- Holds an underwater lamp under a crawler's sensor plate and lets the crew set its tilt by hand, 30° up or down.
- Lamp: aluminium, 0.45 kg, 50 mm in diameter over a length of 64 mm, with a 60 mm head in front. Its axis is the datum.
- Hanger: an aluminium tongue, 20 mm wide across the lamp and 24 mm deep along it. The pivot is an M6 bolt crosswise, 49 mm above the datum. The tongue ends 11 mm below the pivot.
- The hanger's shoulders, 17.4 mm above the pivot, should stop the tilt at both ends. They meet the tongue in a 3.2 mm radius.
- The setting must hold against water drag and small knocks.
- Seawater to 300 m. Yearly need: 24.

Two grips are needed, one on the lamp and one on the pivot. The ring has a 50 mm bore and a 3 mm slit below, and an M4 screw across the slit closes it on the lamp. Above, two ears 12 mm thick straddle the tongue, and the M6 bolt draws them onto it. Acetal is springy enough for both, and it keeps lamp and hanger out of metal contact in seawater.

The ears set the stops. They rise 12 mm above the pivot and are 28 mm deep. At 30° their corner stands 14 sin 30° + 12 cos 30° = 17.4 mm above the pivot, where it meets the shoulder. The slot between them ends 19 mm below the pivot. The tongue's corner sweeps at most 16.3 mm, so it turns freely.

The slot's mouth is flared by 4 mm a side, so that the ears clear the 3.2 mm radius at the tongue's root and reach the shoulders. Square ears would meet it at about 10°. The flare also guides the tongue in. The collar is milled from sheet, slit with a saw and drilled in a jig.

The model, in CadQuery:

```python
"""Lamp collar. A bolt draws its ears onto the hanger's tongue, and a screw across the slit its ring onto the lamp.

The origin lies on the lamp's axis, in the collar's rear face. On the crawler Y is up, and Z runs forward along the lamp."""

import cadquery as cq

PORT, LINK_THREAD, TETHER_THREAD, DRIVE_THREAD = 11.11, 12.7, 15.88, 19.05  # 7/16-20, 1/2-20, 5/8-18 and 3/4-16 UNF; this part has none of them
PITCH = {2: 0.4, 3: 0.5, 4: 0.7, 5: 0.8, 6: 1, 8: 1.25, 10: 1.5, PORT: 1.27, LINK_THREAD: 1.27, TETHER_THREAD: 1.411, DRIVE_THREAD: 1.588}
CORE = {2: 1.6, 3: 2.5, 4: 3.3, 5: 4.2, 6: 5, 8: 6.8, 10: 8.5, PORT: 9.9, LINK_THREAD: 11.5, TETHER_THREAD: 14.5, DRIVE_THREAD: 17.5}
CLEAR = {2: 2.4, 3: 3.4, 4: 4.5, 5: 5.5, 6: 6.6, 8: 9, 10: 11}
LAMP_Z = 585
LAMP_PIVOT_Z = 634
LAMP_D = 50
COLLAR_T, COLLAR_SIZE, EAR_X, EAR_TOP, TONGUE_W = 28, 72, 22, 12, 20
PINCH, PINCH_RECESS, PINCH_THREAD = (12, -30.5), 8, 27  # the screw that clamps the lamp
SLIT = 3


def drill(point, d, depth):
    """The body of a hole that starts at a point and runs along -X."""
    return cq.Workplane("YZ", origin=point).circle(d / 2).extrude(-depth)


def tap(point, d, depth):
    """A blind thread, drilled three pitches deeper."""
    return drill(point, d, depth).union(drill(point, CORE[d], depth + 3 * PITCH[d]))


def outline(corners):
    """A plate through corners (x, y), rounded where they are (x, y, radius)."""
    plate = cq.Workplane("XY").polyline([c[:2] for c in corners]).close().extrude(COLLAR_T)
    for x, y, *radius in corners:
        if radius:
            corner = cq.selectors.NearestToPointSelector((x, y, COLLAR_T / 2))
            plate = plate.edges("|Z").edges(corner).fillet(radius[0])
    return plate


pivot, r, x = LAMP_PIVOT_Z - LAMP_Z, COLLAR_SIZE / 2, TONGUE_W / 2
half = [(r, -r, 16), (r, r - 12, 10), (EAR_X, r, 8), (EAR_X, pivot + EAR_TOP)]
fork = [(x, LAMP_D / 2 + 5, 4.2), (x, pivot + EAR_TOP - 4), (x + 4, pivot + EAR_TOP)]
pinch = (*PINCH, COLLAR_T / 2)

recess = (
    cq.Workplane("YZ", origin=(PINCH[0], -r, COLLAR_T / 2))
    .slot2D(2 * (PINCH[1] + r) + PINCH_RECESS, PINCH_RECESS)
    .extrude(r)
)

result = (
    outline(half + [(-x, *rest) for x, *rest in half[::-1]])
    .cut(cq.Workplane("XY").circle(LAMP_D / 2).extrude(COLLAR_T))
    .cut(outline(fork + [(-x, *rest) for x, *rest in fork[::-1]]))
    .cut(cq.Workplane("XY", origin=(0, -r, 0)).box(SLIT, r, COLLAR_T, centered=(True, False, False)))
    .cut(drill((EAR_X, pivot, COLLAR_T / 2), CLEAR[6], 2 * EAR_X))
    .cut(recess)
    .cut(drill(pinch, CLEAR[4], PINCH[0]))
    .cut(tap(pinch, 4, PINCH_THREAD))
)
```
